A green accent strip wraps round the left front corner of a toy robot's black ABS head, from the face opening back to the ear. Its notch is 1.89 mm deep and 10 mm high at the back, opening slightly towards the front, and is centred on the height of the ear's centre. It follows the head's outside, which turns the corner with a 4.5 mm round. The face opening's edge is 42.4 mm from the head's middle plane. Over about the last 3.4 mm before that edge the notch has no floor, as it goes right through the head's front wall. A faceplate fills the opening: its face lies 0.4 mm below the head's surface and ends 0.3 mm inside the edge, and from 1.1 mm below the surface its flange reaches out to the edge. The ear is a disc of 33 mm diameter whose centre lies about 30 mm behind the front of the notch. Children will pick at the strip, so no edge may offer a hold. It lives indoors, and 100,000 are needed a year; the right side has its own part.

Fingernails decide the thickness. The strip is 1.25 mm thick in a 1.89 mm notch, so with 0.04 mm of cement under it its face lies 0.6 mm below the head's surface, and no edge stands out.

I mould it in green ABS. The colour goes right through, there is nothing to mask and paint, and solvent cement bonds it to the head.

Both faces follow the head's own shape round the corner. The height is 9.92 mm at the inner edge and tapers slightly outwards, which gives the mould its draft and lets the strip drop into the notch. At the front it stops 0.1 mm outside the face opening. About 3.3 mm of it hang free there, with no cement, but the faceplate's flange lies 0.1 mm from its end and keeps a nail from getting under it.

The rear end is an arc round the ear, 0.1 mm clear of it. The gate is on that end, and its stub needs more room than that if nobody is to trim it by hand. But a gap of 0.6 mm along the whole arc would let a child's fingernail in, down to the strip's lower edge. So only the gate has that room: it sits in the middle of the arc, in a recess 2 mm wide and 0.5 mm deep, which takes the stub and is too narrow for a fingernail.

The part in FreeCAD (millimetres):

```python
"""Left strip, drawn in its place on the robot: +x is the robot's left, +y its back and +z up.

The head's middle plane is x = 0, and the ear's centre lies at y = 8.3, z = 101.3.
"""

import math
import FreeCAD as App
import Part
from FreeCAD import Vector

DEEP_DRAFT = 0.6
GAP, CEMENT = 0.1, 0.04  # between mouldings; under a cemented face
HEAD_SEAM = -7
# half the width, height of the waist, radius of the side's long arc
HEAD = (49.6, 105, 100)
WINDOW = (42.5, 107, 115)
FACE_Y, FACE_Z, FACE_R = -26.7, 88, 187  # the face is part of a sphere
BEZEL_ROUND = 4.5
BEZEL_DRAFT = 1.5
STRIP_H, STRIP_SUNK, STRIP_T = 10, 0.6, 1.25
GATE_ROOM, GATE_W = 0.6, 2  # from the ear to the floor of the recess that keeps the gate's vestige; the recess's width
EAR_Y = 8.3
EAR_Z = 101.3
EAR_D = 33


def tan(angle):
    return math.tan(math.radians(angle))


def bezel_skin(inset, back):
    """The head's left side around the strip, shrunk by so much, and drawn on as far as back."""
    half, waist, side_r = HEAD
    front = FACE_Y - 1
    side = Part.makeCone(
        side_r - inset + (back - HEAD_SEAM) * tan(BEZEL_DRAFT),
        side_r - inset + (front - HEAD_SEAM) * tan(BEZEL_DRAFT),
        back - front,
        Vector(half - side_r, back, waist),
        Vector(0, -1, 0),
    )
    block = Part.makeBox(40, back - front, 2 * STRIP_H, Vector(20, front, EAR_Z - STRIP_H))
    face_ball = Part.makeSphere(FACE_R - inset, Vector(0, FACE_Y + FACE_R, FACE_Z))
    skin = block.common(side).common(face_ball).Solids[0]
    # the upright edge where the face meets the side
    edges = [
        e for e in skin.Edges
        if e.BoundBox.ZLength > STRIP_H and e.CenterOfMass.x > 40 and e.CenterOfMass.y < HEAD_SEAM
    ]
    return skin.makeFillet(BEZEL_ROUND - inset, edges)


def strip_rect(x, inset):
    y0, y1 = FACE_Y + inset, HEAD_SEAM + 1 - inset
    z0 = EAR_Z - STRIP_H / 2 + CEMENT + inset
    z1 = EAR_Z + STRIP_H / 2 - CEMENT - inset
    return Part.makePolygon([
        Vector(x, y0, z0), Vector(x, y1, z0), Vector(x, y1, z1), Vector(x, y0, z1), Vector(x, y0, z0),
    ])


strip = bezel_skin(STRIP_SUNK, EAR_Y).cut(bezel_skin(STRIP_SUNK + STRIP_T, EAR_Y))

x0, x1 = WINDOW[0] - 2, HEAD[0]
strip = strip.common(Part.makeLoft([strip_rect(x0, 0), strip_rect(x1, (x1 - x0) * tan(DEEP_DRAFT))], True, True))

half, waist, side_r = WINDOW
window = Part.makeCylinder(
    side_r + GAP, HEAD_SEAM - (FACE_Y - 1), Vector(half - side_r, HEAD_SEAM, waist), Vector(0, -1, 0)
)
strip = strip.cut(window)

ear_hole = Part.makeCylinder(EAR_D / 2 + GAP, 60, Vector(0, EAR_Y, EAR_Z), Vector(1, 0, 0))
strip = strip.cut(ear_hole)

# recess for the gate
recess = Part.makeBox(
    60, EAR_D / 2 + GATE_ROOM, GATE_W, Vector(0, EAR_Y - EAR_D / 2 - GATE_ROOM, EAR_Z - GATE_W / 2)
)
result = strip.cut(recess)
Part.show(result)
```
